- Stands on a gantry's foot and carries one end of the beam, the rear deck and the laser's mirror posts.
- Datum: top of the foot, y rearward from the beam's middle.
- Foot: 12 mm plate from y = -170 to 170. M6 screws come up through it at ±85 and ±155.
- Beam: 120 mm wide, 100 high, underside 28 mm up. Four M6 screws (±18, ±46) and two 6 mm dowels (±32) reach it from below.
- Deck: underside 73 mm up, M5 screws at y = -155, -80, 110 and 240.
- Mirror posts, at the gantry's left end only, though the same piece serves both ends: 73 mm up at y = -117, 85 and 147, each drawn down by an M8 rod and turned true by two 3 mm dowels.
- Load: half of a 90 kg gantry at 3 m/s²; about 150 N at the rearmost deck screw.
- Quantity: 300 a year.

Beam, deck and mirrors must keep their places to each other, so one plate holds all three and is milled from 6061. It is 20 mm thick, which leaves 6 mm of metal on each side of the M8 threads.

The beam lies on the floor of a notch 133 mm wide. The 6.5 mm left on each side keeps the walls from fighting the two reamed dowel holes that set its place. Clearance holes through the 28 mm floor let the screws pull foot, plate and beam together. The foot's own screws go into the thicker uprights, in threads 14 mm deep.

The last deck screw is 70 mm behind the foot, so the plate runs out as a tapering arm, 73 mm high at its root. 150 N x 70 mm there gives less than 1 MPa. M8 threads 16 mm deep and reamed dowel holes on top take the posts.

The part in OpenSCAD (millimetres):

```openscad
/*
End plate. The beam lies on the floor of its notch, on two dowels that also pass through the foot; the deck and the mirror posts stand on its top.
Here y is measured from the nozzle's axis and z from the floor: the beam's middle lies at y = 145, the foot's top at z = 887.
*/

$fn = 96;
eps = 0.01;

SIDES = [-1, 1];  // left, right
PITCH = [[3, 0.5], [4, 0.7], [5, 0.8], [6, 1], [8, 1.25], [16, 2], [24, 3]];
CLEAR_6 = 6.6;
FRAME_TOP = 830;
SEAT_T = 12;
GROUT_T = 3;
SEAT_TOP = FRAME_TOP + GROUT_T + SEAT_T;
BLOCK_H = 30;
TABLE_T = 12;
GANTRY_BOTTOM = 960;
BEAM_Y = [85, 205];
BEAM_BOTTOM = 915;
BEAM_PLAY = 6.5;
BEAM_MID = (BEAM_Y[0] + BEAM_Y[1]) / 2;
FOOT_BOTTOM = SEAT_TOP + BLOCK_H;
FOOT_TOP_Z = FOOT_BOTTOM + TABLE_T;
GANTRY_FOOT_HALF = 170;
END_T = 20;
END_REAR = 400;
END_SCREWS = [-155, -85, 85, 155];  // from the beam's middle
BEAM_SCREWS = [-46, -18, 18, 46];
BEAM_DOWELS = [-32, 32];
BEAM_DOWEL_D = 6;
DECK_SCREW_Y = [-10, 65, 255, 385];
TUBE_Y = 320;
MIRROR_BOLT = 28;
POST_AT_Y = [MIRROR_BOLT, 230, TUBE_Y - MIRROR_BOLT];  // second mirror, combiner, first mirror
POST_THREAD = 16;
POST_DOWEL = [3, 10];  // diameter, length
POST_DOWEL_AT = 6;
POST_TURN = [90, 0, 0];
BEAM_CORNER = 5;

front = BEAM_MID - GANTRY_FOOT_HALF;
near = BEAM_Y[0] - BEAM_PLAY;
far = BEAM_Y[1] + BEAM_PLAY;

// Holes start at z = 0 and go up.
module hole(d, depth) {
    translate([0, 0, -eps]) cylinder(d = d, h = depth + eps);
}

// Tapped hole, drilled three pitches deeper than its thread.
module blind_thread(size, depth) {
    pitch = lookup(size, PITCH);
    hole(size, depth);
    hole(size - pitch, depth + 3 * pitch);
}

// Reamed a little deeper than half a post's dowel, and drilled deeper still.
module dowel_hole() {
    hole(POST_DOWEL[0], POST_DOWEL[1] / 2 + 0.5);
    hole(POST_DOWEL[0] - 0.2, POST_DOWEL[1] / 2 + 1);
}

module from_foot(y) {
    translate([0, y, FOOT_TOP_Z]) children();
}

module from_top(y) {
    translate([0, y, GANTRY_BOTTOM]) mirror([0, 0, 1]) children();
}

module beam_notch() {
    hull() {
        for (y = [near + BEAM_CORNER, far - BEAM_CORNER])
            translate([y, BEAM_BOTTOM + BEAM_CORNER]) circle(BEAM_CORNER);
        translate([near, BEAM_BOTTOM + BEAM_CORNER])
            square([far - near, GANTRY_BOTTOM - BEAM_BOTTOM - BEAM_CORNER + eps]);
    }
}

module profile() {
    difference() {
        polygon([
            [front, FOOT_TOP_Z],
            [BEAM_MID + GANTRY_FOOT_HALF, FOOT_TOP_Z],
            [END_REAR, GANTRY_BOTTOM - 30],
            [END_REAR, GANTRY_BOTTOM],
            [front, GANTRY_BOTTOM]
        ]);
        beam_notch();
    }
}

module plate() {
    difference() {
        rotate([90, 0, 90]) linear_extrude(END_T, center = true) profile();

        for (y = END_SCREWS) from_foot(BEAM_MID + y) blind_thread(6, 14);
        for (y = BEAM_SCREWS) from_foot(BEAM_MID + y) hole(CLEAR_6, BEAM_BOTTOM - FOOT_TOP_Z + eps);
        for (y = BEAM_DOWELS) from_foot(BEAM_MID + y) hole(BEAM_DOWEL_D, BEAM_BOTTOM - FOOT_TOP_Z + eps);

        for (y = DECK_SCREW_Y) from_top(y) blind_thread(5, 12);
        for (i = [0 : len(POST_AT_Y) - 1]) from_top(POST_AT_Y[i]) {
            blind_thread(8, POST_THREAD);
            rotate([0, 0, POST_TURN[i]])
                for (s = SIDES) translate([s * POST_DOWEL_AT, s * POST_DOWEL_AT, 0]) dowel_hole();
        }
    }
}

plate();
```
